- Top of a robot's steel frame: it carries both arms and the neck.
- Datum: centre of its top face, x sideways.
- Below: four 19 mm square steel tubes at x ±77, y ±40 mm, joined for good.
- On top at each end: an arm bearing block, 52 mm wide, from x 141 to 169, with M5 threads in its underside at x 148 and 162, y ±18.
- Motor brackets with 4.5 mm holes at x ±67, y ±26.
- Neck pillars with M4 studs 6 mm long at x ±40, y −38 and 42.
- The head's USB lead comes down through the middle. The nod servo's lead stays on top: a 12 mm square stick-on tie mount holds it at x 0, y 52, and it leaves over the edge behind.
- Room: the chest's inside, x ±172, y ±100.
- A visitor pulls a hand outward with 100 N, 428 mm below the beam. The beam's bending may move the hand by 5 mm at most.
- 400 a year.

Stiffness sets the thickness. The pull bends each overhanging end with 100 × 428 = 42,800 N mm. Over the 54 mm from tube to block, at a mean width of 96 mm, a 6.35 mm plate tilts by about 0.0054 rad, which moves the hand 2.3 mm. A 4.76 mm plate would let it move about 5.5 mm.

Stress is lower in rank: at the inner block screws 58 mm of width remain, which gives about 110 MPa in S235. The thickness also holds the full 6 mm of the pillar studs.

The plate is 116 mm wide over the tubes and tapers to 52 mm at the ends, as wide as the blocks. At 338 mm long it stays 3 mm inside the chest. A 56 × 80 mm window passes the USB lead and leaves an 18 mm strip behind it for the tie mount. Block screws come from below through 5.5 mm holes; everything else screws into M4 threads from above. It is laser cut and welded, and the threads are cut after welding, so that spatter cannot spoil them.

CAD program (FreeCAD, mm):

```python
"""Shoulder beam, drawn with the centre of its underside at the origin; its top face, the brief's datum, is at z = 6.35."""

import FreeCAD as App
import Part
from FreeCAD import Vector

THICK = 6.35
CLEAR = {3: 3.4, 3.5: 3.9, 4: 4.5, 5: 5.5, 6: 6.6, 8: 9}
MOTOR_FEET = ((67, -26), (67, 26))
BLOCK_WIDE = 52
BLOCK_SCREWS = [(x, y) for x in (148, 162) for y in (-18, 18)]
BEAM_END = 169
NECK_PILLARS = [(x, y) for x in (-40, 40) for y in (-38, 42)]


def both_ways(half):
    """A line given from the middle outward, with its mirror image before it."""
    return [*((-x, y) for x, y in half[::-1] if x), *half]


def bore(shape, d, z0, z1, spots):
    return shape.cut([Part.makeCylinder(d / 2, z1 - z0, Vector(x, y, z0)) for x, y in spots])


def plate(points, radius):
    corners = [Vector(x, y, 0) for x, y in points]
    face = Part.Face(Part.makePolygon(corners + corners[:1]))
    solid = face.extrude(Vector(0, 0, THICK))
    upright = [e for e in solid.Edges if e.BoundBox.ZLength > THICK / 2]
    return solid.makeFillet(radius, upright)


def window(shape, size):
    width, height, radius = size
    half = [(width / 2, -height / 2), (width / 2, height / 2)]
    return shape.cut(plate(both_ways(half), radius))


def make_shoulder_beam():
    beam = plate(both_ways([(92, -58), (BEAM_END, -BLOCK_WIDE / 2), (BEAM_END, BLOCK_WIDE / 2), (92, 58)]), radius=4)
    beam = window(beam, (56, 80, 10))
    beam = bore(beam, 4, 0, THICK, [*NECK_PILLARS, *both_ways(MOTOR_FEET)])
    beam = bore(beam, CLEAR[5], 0, THICK, both_ways(BLOCK_SCREWS))
    return beam


result = make_shoulder_beam()
Part.show(result)
```
